At each toe of a prosthetic foot, a cord wrap binds an upper and a lower leaf spring that lie 1.5 mm apart. Something must keep that gap under the wrap, or the wrap goes slack when the springs are pressed together.

Measured forward from the shin's axis, the wrap covers 108 to 121 mm, and an adhesive layer fills the gap from 122.5 mm on. The upper spring's underside is curved there, R150. The toes' inner edges are 4.2 mm from the foot's centre plane. The narrower toe's outer edge is 33 mm from that plane at 104 mm and 29.5 at 122; the other toe is wider. The springs' outer edges are rounded by 1.2 mm.

Push-off presses each toe together with up to 935 N. The lower spring must stay free to part from this piece. We need 3,000 a year, two in each foot.

The spacer only works in compression, so a piece of polyurethane rubber sheet in the full 1.5 mm gap is enough. It is die-cut and takes up the R150 curve when it is glued to the upper spring alone. The lower spring can then lift without tearing it.

In plan it is a trapezium from 104 to 122.2 mm. That carries it past both ends of the wrap and stops it 0.3 mm short of the adhesive. It is 27 mm wide at the rear and 19 mm at the front, which follows the narrower toe and keeps it inside the springs' edges.

Because it is symmetrical about its own centre line, one blank serves both toes.

The area is about 420 mm², so 935 N gives 2.2 MPa even if the adhesive ahead of it carries nothing.

The part in CadQuery (millimetres):

```python
"""Toe spacer."""

from math import cos, radians, sin, tan
import cadquery as cq

TOE_Y = 160
BALL_Y, BALL_Z, BALL_R = 103, 8.6, 150
RAMP = 10.5
TOE_RISE = 3.5
GAP = 1.5
WRAP_Y = 108
WRAP_L = 13
WRAP_END_Y = WRAP_Y + WRAP_L
BOND_Y = WRAP_END_Y + 1.5
SPACER_Y = 104
SPACER_W = 27
SPACER_END_Y, SPACER_END_W = BOND_Y - 0.3, 19
WIDE = 40

# Centre of the ball's arc, which is tangent to the ramp and to the toe
rise = radians(TOE_RISE)
reach = BALL_R * tan(radians(RAMP + TOE_RISE) / 2)
CENTRE_Y = BALL_Y + reach * cos(rise) - BALL_R * sin(rise)
CENTRE_Z = BALL_Z + reach * sin(rise) + BALL_R * cos(rise)


def on_ball(radius, angle):
    """The point (y, z) of the ball's arc where its slope is angle, in degrees."""
    a = radians(angle)
    return (CENTRE_Y + radius * sin(a), CENTRE_Z - radius * cos(a))


def spacer_corners():
    """Plan of a toe spacer, about its own centre line."""
    return [(-SPACER_W / 2, SPACER_Y), (SPACER_W / 2, SPACER_Y), (SPACER_END_W / 2, SPACER_END_Y), (-SPACER_END_W / 2, SPACER_END_Y)]


corners = spacer_corners()
under_r = BALL_R + GAP
mid = (TOE_RISE - RAMP) / 2
toe_z = BALL_Z + (TOE_Y - BALL_Y) * tan(rise)

layer = (
    cq.Workplane("YZ")
    .moveTo(*on_ball(BALL_R, -RAMP))
    .threePointArc(on_ball(BALL_R, mid), on_ball(BALL_R, TOE_RISE))
    .lineTo(TOE_Y, toe_z)
    .lineTo(TOE_Y + GAP * sin(rise), toe_z - GAP * cos(rise))
    .lineTo(*on_ball(under_r, TOE_RISE))
    .threePointArc(on_ball(under_r, mid), on_ball(under_r, -RAMP))
    .close()
    .extrude(WIDE, both=True)
)
plan = cq.Workplane("XY").polyline(corners).close().extrude(WIDE)

result = layer.intersect(plan)
```
